In a four-stage servo gearbox the second wheel has to turn round a fixed tower. Heights are from the case deck, radii from the wheel's own axis.
- The tower is 7 mm across at the deck and 6.6 mm at 3.7, then 4.6 mm or less up to its top at 6.4.
- The driver, 9.45 mm away, has 11 teeth, module 0.3, 20°, shift +0.35, from 1.7 to 4.2. The ratio is 52:11.
- The wheel below the driver's teeth overlaps ours, with its top at 1.7.
- Above the driver, on the same axis, another pinion with tips of 3.88 mm radius begins at 4.3.
- Our wheel drives a pinion through that pinion's plain stub, 3.23 mm across, from 6.5 to 8.7.
- Case bosses come within 8.4 mm.

The teeth carry 19.5 N at stall and a third of that in steady use. Greased; 100,000 a year.

The driver is low and the stub is high, with the tower between them. So the wheel is a toothed disc with a bell that rises round the tower to the stub, turned in one piece from brass C360 and hobbed.

The disc has 52 teeth, shifted by −0.35 to keep the 9.45 mm centres. It is 1.2 mm thick, from 2.4 to 3.6 mm, which leaves 0.7 mm to the wheel below and to the pinion above. Tips at 8.0 mm pass the case bosses. Root stress at stall is 19.5 / (1.2 × 0.3 × 0.35) = 155 MPa, and about 52 MPa in steady use.

The bell is 10 mm outside, 0.57 mm clear of the neighbouring pinion, and 7.4 mm inside, clear of the tower. Its 1.3 mm wall leads to a 2.2 mm web, bored 3.2 mm, which is pressed on the full length of the stub.

CAD program (FreeCAD, mm):

```python
"""Second wheel. Its bell hangs round the tower, so that the teeth reach down to the driver.

Origin on the wheel's axis at the underside of the disc, 2.4 mm above the case deck; the bell rises along +z.
"""

import math
import FreeCAD as App
import Part
from FreeCAD import Vector

BOARD_T = 1
BOARD_Z = 3
BOARD_TOP = BOARD_Z + BOARD_T  # top of the control board, from the bottom of the servo case
MOTOR_L = 17
MOTOR_GAP = 0.7  # air between the motor and the board
MOTOR_Z = BOARD_TOP + MOTOR_GAP
DECK_T = 1.4
DECK_UNDER = MOTOR_Z + MOTOR_L
DECK_TOP = DECK_UNDER + DECK_T
PRESSURE_ANGLE = 20
STAGES = ((0.3, 10, 50, 0.4, -0.4, 0.06), (0.3, 11, 52, 0.35, -0.35, 0.06), (0.4, 10, 37, 0.4, -0.27, 0.04), (0.5, 13, 32, 0.25, -0.25, 0.04))
WHEEL_GAP = 0.7  # between wheels that overlap; end play and rock take up to 0.5
FIRST_T = 1.2
SECOND_T, SECOND_BORE = 1.2, 3.2
THIRD_T = 2.5
THIRD_L = 7.6
BELL_D, BELL_BORE, BELL_WEB = 10, 7.4, 2.2
FIRST_Z = DECK_TOP + 0.5
SECOND_Z = FIRST_Z + FIRST_T + WHEEL_GAP
THIRD_Z = SECOND_Z + SECOND_T + WHEEL_GAP
GEARS_TOP = THIRD_Z + THIRD_L
OUTPUT_TOP = GEARS_TOP - THIRD_T - WHEEL_GAP
BELL_H = OUTPUT_TOP - SECOND_Z


def tip_radius(module, teeth, shift, _backlash):
    return module * (teeth / 2 + 1 + shift)


def toothed(module, teeth, shift, backlash):
    """Outline of an involute spur gear with a tooth on +x."""
    pressure = math.radians(PRESSURE_ANGLE)
    pitch = module * teeth / 2
    base, tip, root = pitch * math.cos(pressure), tip_radius(module, teeth, shift, backlash), pitch - module * (1.25 - shift)
    thickness = module * (math.pi / 2 + 2 * shift * math.tan(pressure)) - backlash

    def half_tooth(r):
        roll = math.acos(min(base / r, 1))
        return thickness / (2 * pitch) + math.tan(pressure) - pressure - math.tan(roll) + roll

    def at(r, turn):
        return Vector(r * math.cos(turn), r * math.sin(turn), 0)

    start = max(base, root + 0.25 * module)  # where the flank leaves the root fillet
    radii = [start + (tip - start) * f for f in (0, 0.15, 0.4, 0.7, 1)]
    flank, spread, step = half_tooth(start), 0.22 * module / root, 2 * math.pi / teeth
    fillet_points = ((root, flank + spread), (root + 0.35 * (start - root), flank + 0.3 * spread), (start, flank))
    edges = []
    for middle in (k * step for k in range(teeth)):
        tip_arc = Part.Arc(*(at(tip, middle + side * half_tooth(tip)) for side in (-1, 0, 1))).toShape()
        for side in (-1, 1):
            involute = Part.BSplineCurve()
            involute.interpolate([at(r, middle + side * half_tooth(r)) for r in radii])
            fillet = Part.Arc(*(at(r, middle + side * turn) for r, turn in fillet_points))
            if side == -1:
                edges += [fillet.toShape(), involute.toShape(), tip_arc]
            else:
                edges += [involute.toShape(), fillet.toShape()]
        edges.append(Part.Arc(*(at(root, middle + turn) for turn in (flank + spread, step / 2, step - flank - spread))).toShape())
    return Part.Face(Part.Wire(edges))


def wheel_of(stage):
    module, _, teeth, _, shift, backlash = STAGES[stage]
    return module, teeth, shift, backlash


disc = toothed(*wheel_of(1)).extrude(Vector(0, 0, SECOND_T))
bell = Part.makeCylinder(BELL_D / 2, BELL_H)
bell = bell.makeChamfer(0.3, [e for e in bell.Edges if e.CenterOfMass.z > BELL_H - 0.01])
wheel = disc.fuse(bell).removeSplitter()
wheel = wheel.cut(Part.makeCylinder(BELL_BORE / 2, BELL_H - BELL_WEB))
wheel = wheel.cut(Part.makeCylinder(SECOND_BORE / 2, BELL_H))

result = wheel.removeSplitter()
Part.show(result)
```
